- Main long member of a crawler's left track unit: the top and inner side of the box that holds the running gear. 200 a year.
- Datum: sprocket axle at the track's middle; y forward, z up.
- Outer wall: inside face 67 outboard, top edge z 88.
- Two crossbeams, 100 x 80 tube, butt 75 inboard at y 302 and 798, z 42. Welding seals them.
- Five roller shafts, 20 across flats, enter from below at y 291.6 and every 115.2, z −87.
- Drive flange, 195 diameter, passes the inner side at the datum. Its 15 mm mounting plate lies against that side.
- Sprocket: radius 149, rim 22 wide.
- Idler: 264 diameter, 30 wide, at y 1,044; moves back 80.
- Track: guide horns pass at z 113, lower belt at z −132.
- Loads: 11.8 kN weight, 4.7 kN sideways at the idler, 1,460 N m from the drive with peaks of 1,825. Mud.

The piece has to be stiff, yet open wherever wheels turn. I cut it from 8 mm S235 and make one bend, inside radius 10. The outer side stays open for welding in cross plates.

The top lies at z 96, 17 under the horns. It stops 4 short of the outer wall's outer face, which leaves a corner for the weld. Beside the sprocket it narrows to a 49 mm tail, which still ties the drive's plate to the frame. In front, a 44 mm slot from y 858 clears the idler when it is fully back, and its mouth widens for the horns.

The wall reaches down to z −112, 20 above the belt. Five slots, 20.3 wide with flared mouths, take the shaft flats, and their closed ends carry the weight. An arc of radius 106 clears the drive flange by 8.5. A 20 mm hole behind each crossbeam lets hot air out during welding.

The part in FreeCAD (millimetres):

```python
"""Side frame left."""

import math

import FreeCAD as App
import Part
from FreeCAD import Vector

PITCH = 72
LINKS = 42
SPROCKET_TEETH = 13
WHEELBASE = (LINKS - SPROCKET_TEETH) * PITCH / 2
PITCH_R = PITCH * SPROCKET_TEETH / math.tau
TREAD_TOP = 28
BELT_IN = -17
AXLE_Z = TREAD_TOP + PITCH_R  # sprocket, rollers and idler stand on one line, so the whole wheelbase bears: 49 kPa at full load
ROLLERS, ROLLER_D = 5, 90
ROLLER_STEP = (2 - 2 / ROLLERS) * PITCH  # the rollers pass over the core bars one after the other, a fifth of a pitch apart
ROLLER_Y = [WHEELBASE / 2 + (k - (ROLLERS - 1) / 2) * ROLLER_STEP for k in range(ROLLERS)]
ROLLER_Z = TREAD_TOP - BELT_IN + ROLLER_D / 2
ROLLER_DROP = ROLLER_Z - AXLE_Z
COLLAR_PRESS = 0.04
PLATE_T = 8
FRAME_W, FRAME_TOP, FRAME_BOTTOM, FRAME_BEND_R = 150, 96, -112, 10
FRAME_IN = FRAME_W / 2 - PLATE_T
TOP_EDGE = FRAME_W / 2 - 4  # leaves a corner for the weld to the outer wall
BEND_START = FRAME_TOP - PLATE_T - FRAME_BEND_R
FRAME_REAR, FRAME_TOP_END, FRAME_KNEE, FRAME_NOSE = 168, 1076, 835, 1120
NOSE_TOP, NOSE_BOTTOM, NOSE_R, NOSE_TOP_R = BEND_START - PLATE_T, -92, 40, 16
TONGUE_Y, TONGUE_BOTTOM, TONGUE_R = 75, -92, 106  # inner wall and top run on behind the motor plate, round the drive's flange
TAIL_OUT, TAIL_KNEE, TAIL_R = -26, 140, 30  # there the top is cut back beside the sprocket
IDLER_SLOT_W = 44
TOP_SLOT_Y = 858
VENT_D = 20
BEAM_H = 80
BEAM_TOP = 82
BEAM_Y = (302, 798)
BEAM_Z = BEAM_TOP - BEAM_H / 2
GUIDE_W = 20
GUIDE_TO = 1104
FORK_TAPER_Y = 1000
AXLE_END_D = 26
AXLE_FLATS = 20
AXLE_PLAY = 0.3
SLOT_LEAD = 3


def eased(points):
    """An outline whose corners may carry a radius, as (point, middle of the arc that ends there or None)."""
    steps = []
    for k, p in enumerate(points):
        here = Vector(p[0], p[1], 0)
        if len(p) == 2:
            steps.append((here, None))
            continue
        before, after = points[k - 1], points[(k + 1) % len(points)]
        back = (Vector(before[0], before[1], 0) - here).normalize()
        on = (Vector(after[0], after[1], 0) - here).normalize()
        half = back.getAngle(on) / 2
        reach = p[2] / math.tan(half)
        middle = here + (back + on).normalize() * (p[2] / math.sin(half) - p[2])
        steps += [(here + back * reach, None), (here + on * reach, middle)]
    return steps


def outline(points):
    """The face inside such an outline."""
    steps = eased(points)
    edges = []
    for (start, _), (end, middle) in zip(steps[-1:] + steps, steps):
        if middle is not None:
            edges.append(Part.Arc(start, middle, end).toShape())
        elif (end - start).Length > 1e-6:
            edges.append(Part.LineSegment(start, end).toShape())
    return Part.Face(Part.Wire(edges))


def disc(radius, centre):
    return Part.Face(Part.Wire(Part.makeCircle(radius, centre)))


def frame_wall(top, rear):
    """A wall of the side frame up to `top`, as (forward, up) from the sprocket axle."""
    knee = [(FRAME_REAR, FRAME_BOTTOM, 12), (FRAME_KNEE, FRAME_BOTTOM)]
    nose = [(FRAME_NOSE, NOSE_BOTTOM, NOSE_R), (FRAME_NOSE, NOSE_TOP, NOSE_TOP_R),
            (FRAME_TOP_END, NOSE_TOP, min(top - NOSE_TOP - 2, NOSE_TOP_R)), (FRAME_TOP_END, top)]
    slot = axle_slot(ROLLER_DROP - FRAME_BOTTOM).rotated(Vector(0, 0, 0), Vector(0, 0, 1), -90)
    return outline([*rear, *knee, *nose]).cut([slot.translated(Vector(y, ROLLER_DROP, 0)) for y in ROLLER_Y])


def inner_wall():
    """Its tongue runs on behind the motor plate; the holes vent the crossbeams for welding."""
    wall = frame_wall(BEND_START, [(TONGUE_Y, BEND_START), (TONGUE_Y, TONGUE_BOTTOM, 12)])
    vents = [disc(VENT_D / 2, Vector(y, BEAM_Z, 0)) for y in BEAM_Y]
    return wall.cut([disc(TONGUE_R, Vector(0, 0, 0)), *vents])


def axle_slot(length):
    """A slot that takes a shaft's end by its flats; its flared mouth lies `length` along +x."""
    half = (AXLE_FLATS + AXLE_PLAY) / 2
    radius = (AXLE_END_D + COLLAR_PRESS) / 2
    back = -math.sqrt(radius**2 - half**2)
    points = [Vector(back, -half, 0), Vector(length - SLOT_LEAD, -half, 0), Vector(length, -half - SLOT_LEAD, 0),
              Vector(length, half + SLOT_LEAD, 0), Vector(length - SLOT_LEAD, half, 0), Vector(back, half, 0)]
    end = Part.Arc(points[-1], Vector(-radius, 0, 0), points[0]).toShape()
    return Part.Face(Part.Wire([*Part.makePolygon(points).Edges, end]))


def idler_slot(start):
    """Seen from above, as (out, forward); its mouth widens for the guide horns."""
    half = IDLER_SLOT_W / 2
    mouth = FRAME_IN - GUIDE_W
    points = [Vector(half, start + half, 0), Vector(half, FORK_TAPER_Y, 0), Vector(mouth, GUIDE_TO, 0),
              Vector(-mouth, GUIDE_TO, 0), Vector(-half, FORK_TAPER_Y, 0), Vector(-half, start + half, 0)]
    end = Part.Arc(points[-1], Vector(0, start, 0), points[0]).toShape()
    return Part.Face(Part.Wire([*Part.makePolygon(points).Edges, end]))


def sprocket_bay():
    """What the top's tail leaves free for the sprocket, as (out, forward)."""
    return outline([(TAIL_OUT, 0), (TAIL_OUT, TAIL_KNEE, TAIL_R), (TOP_EDGE, FRAME_REAR), (TOP_EDGE, 0)])


top = outline([(TOP_EDGE, FRAME_TOP), (-FRAME_W / 2, FRAME_TOP, FRAME_BEND_R + PLATE_T), (-FRAME_W / 2, BEND_START),
               (-FRAME_IN, BEND_START), (-FRAME_IN, FRAME_TOP - PLATE_T, FRAME_BEND_R), (TOP_EDGE, FRAME_TOP - PLATE_T)])
top.Placement = App.Placement(Vector(0, TONGUE_Y, 0), App.Rotation(Vector(1, 0, 0), 90))
frame = top.extrude(Vector(0, FRAME_TOP_END - TONGUE_Y, 0))
for opening in (idler_slot(TOP_SLOT_Y), sprocket_bay()):
    frame = frame.cut(opening.extrude(Vector(0, 0, FRAME_TOP)))

wall = inner_wall()
wall.Placement = App.Placement(Vector(-FRAME_IN, 0, 0), App.Rotation(Vector(1, 1, 1), 120))
frame = frame.fuse(wall.extrude(Vector(-PLATE_T, 0, 0))).removeSplitter()

result = frame.mirror(Vector(0, 0, 0), Vector(1, 0, 0))
Part.show(result)
```
